When the toy's motor reverses, a small gear has to move from one partner to another. Design the arm that carries it; 200,000 a year.

Datum: the arm's pivot axis and the case's inner wall, distances in mm inward from the wall. The pivot is a 1.0 steel pin, knurled, that must turn with the arm. The gear is acetal, 1.28 bore, lying from 1.45 to 4.85, on an axis 3.1 from the pivot. A gate scar may stand up to 0.5 proud round its bore on the wall side. A larger gear turns at 4.95 and beyond.

A coil spring round the pin needs a seat at 1.2. Forward, the arm rests against a boss of 2.0 radius, 4.2 from the pivot and 56.7 degrees round from the arm's line; the boss reaches from the wall to 1.2. The other stop is 144 degrees away. At motor stall the gear loads its bearing with up to 2.7 N, centred 3.7 from the wall.

The arm is one acetal moulding: a flat bar with round ends and a peg for the gear. That saves a separate steel pin and its pressing.

The boss sets the width. Its axis lies 3.5 mm off the arm's line, so a half width of 1.5 mm touches it exactly in the forward position. The bar is 1.0 mm thick, with its spring seat at 1.2 mm and 0.2 mm left to the wall. The pivot bore is 0.98 mm, pressed on the knurl.

The peg is 1.2 mm across, 0.08 less than the gear's bore, and ends 0.4 mm short of the large gear. A relief round its root, 2.2 mm across and 0.3 deep, leaves 0.55 mm for the scar. At stall the peg's root sees 2.7 x 2.8 / 0.17 = 44 MPa, which acetal can carry briefly. Acetal on acetal is a poor wear pair, so the peg needs grease and a life test.

The part in FreeCAD (millimetres):

```python
"""Swing arm, with the peg for the swing gear. The pivot is the z axis. The case's inner wall lies at z = 5.5, so a distance d inward from it is z = 5.5 - d, and the peg points to -z."""

import FreeCAD as App
import Part
from FreeCAD import Vector

ARM_CENTRES = 3.1
GEAR_PIN_D = 1
IDLER_PIN_D = 1.2
PLANET_Y = (0.65, 4.05)
ARM_Y = (4.3, 5.3)
ARM_WIDTH = 3
SCAR_D = 2.2
SCAR_ROOM = 0.3
KNURL_FIT = 0.02
ARM_BORE = GEAR_PIN_D - KNURL_FIT

r = ARM_WIDTH / 2
z0 = ARM_Y[0]
thickness = ARM_Y[1] - ARM_Y[0]
outline = Part.Wire([
    Part.LineSegment(Vector(0, -r, z0), Vector(ARM_CENTRES, -r, z0)).toShape(),
    Part.Arc(Vector(ARM_CENTRES, -r, z0), Vector(ARM_CENTRES + r, 0, z0), Vector(ARM_CENTRES, r, z0)).toShape(),
    Part.LineSegment(Vector(ARM_CENTRES, r, z0), Vector(0, r, z0)).toShape(),
    Part.Arc(Vector(0, r, z0), Vector(-r, 0, z0), Vector(0, -r, z0)).toShape(),
])
arm = Part.Face(outline).extrude(Vector(0, 0, thickness))
arm = arm.cut(Part.makeCylinder(ARM_BORE / 2, thickness + 2, Vector(0, 0, z0 - 1)))
arm = arm.cut(Part.makeCylinder(SCAR_D / 2, SCAR_ROOM + 1, Vector(ARM_CENTRES, 0, z0 - 1)))  # clears the scar of the swing gear's gate

lead = 0.3
peg_root = ARM_Y[0] + SCAR_ROOM
peg_tip = PLANET_Y[0] + 0.3
peg = Part.makeCylinder(IDLER_PIN_D / 2, peg_root - peg_tip - lead, Vector(ARM_CENTRES, 0, peg_tip + lead))
peg_lead = Part.makeCone(IDLER_PIN_D / 2 - lead, IDLER_PIN_D / 2, lead, Vector(ARM_CENTRES, 0, peg_tip))
arm = arm.multiFuse([peg, peg_lead]).removeSplitter()

result = arm
Part.show(result)
```
